Hot gas from the arc chute leaves each breaker pole at the line end. We want a baffle there that lets the gas through but shields the live line strap rising just behind it. Make 400,000 a year, two for each breaker.

Positions in mm: h from the panel, u from the case centre.

- Chute: ends at u 42.5, with steel plates from h 18 to 39.5. The plates stop at u 41, which leaves a way 1.5 deep for gas to rise behind them.
- Locating ribs in the base: faces at u 43.6, outside 8.2 each side of the pole's centre, up to h 20.5.
- Support below: top at h 12.3. Cover's roof above: h 56.
- Bay: 20.4 wide.
- Line strap: front face at u 45.1, up to h 24.
- Vents in the cover: four slots, 12 × 2, centred at h 39.5, 43.5, 47.5 and 51.5.

It meets the arc's heat and a burst of pressure at each fault.

The lower part is left blind. The strap rises to h 24 only 1.6 mm behind the baffle, and the first slot starts at h 31, so gas and metal spray are not blown straight onto live copper.

Above that are four slots, 12 mm wide and 3.1 mm high, at a pitch of 6.2 mm. They open about 140 mm², against 4 × 12 × 2 = 96 mm² in the cover's vents, so the baffle is not what holds the gas back.

The sheet is 20 mm wide and 43.6 mm high. It stands on the support with 0.1 mm under the roof, and its 1 mm thickness fits between the chute and the base's ribs. It drops in from above.

The base's ribs back the sheet only up to h 20.5. Of the 35.4 mm above, only the edge toward the middle of the case has something close behind it, the column of a case screw, so with these ribs alone a burst of pressure could bend the rest toward the vents. The cover's designer is therefore asked for two ribs for each pole, with faces at u 43.6, outside 8.2 each side of the pole's centre, from the roof down to h 34. They stay clear of the slots and vents, and the sheet itself stays plain. Below h 38.2 the outer rib is cut back to a width of 1.2 mm, to clear the lip on the base's side wall. Until the cover has these ribs, the sheet is not held against the burst of pressure.

The new ribs' lower ends are to be bevelled by 2 mm at the front, to lead the sheet in as the cover goes on. With the draft of the base's ribs there is 0.23 mm behind the sheet at h 20.5, 8.2 mm above its foot, so until then its top can lean back by 0.23 × 43.6 / 8.2 = 1.2 mm, and square ends could land on it. The cover's part of the screw column ends lower still, at h 33, with its face at u 44.0 by the sheet's edge, where the leaning sheet's back reaches u 43.5 + 1.2 = 44.7. Its end is therefore to be bevelled on that side too, but only by 0.8 mm, as its wall is 1.2 mm thick there.

Vulcanised fibre insulates, and chars in an arc where a thermoplastic would melt and could close the slots. The part is flat, with 3.1 mm webs between its slots, so a simple steel-rule die cuts it.

The model, in build123d:

```python
"""Vent baffle."""

from build123d import *

DECK = 58
PAD = 6
WALL = 2
BAY_X = 10.4
VENT_W = 12
STRAP_T = 2.5
STRAP_R = 2
LOOP_TOP = PAD + 2 * (STRAP_T + STRAP_R)
CHUTE_U = (26, 42.5)
SUPPORT_TOP, BAFFLE_T = LOOP_TOP - STRAP_T - 0.2, 1
SUB = Mode.SUBTRACT

height = DECK - WALL - 0.1 - SUPPORT_TOP
with BuildPart() as part:
    with BuildSketch(Plane.XZ.offset(-CHUTE_U[1])), Locations((0, SUPPORT_TOP + height / 2)):
        RectangleRounded(2 * BAY_X - 0.8, height, 1)
        with Locations((0, 7.8)), GridLocations(0, 6.2, 1, 4):  # blind where the line strap rises behind it
            SlotOverall(VENT_W, 3.1, mode=SUB)
    extrude(amount=-BAFFLE_T)

result = part.part
```
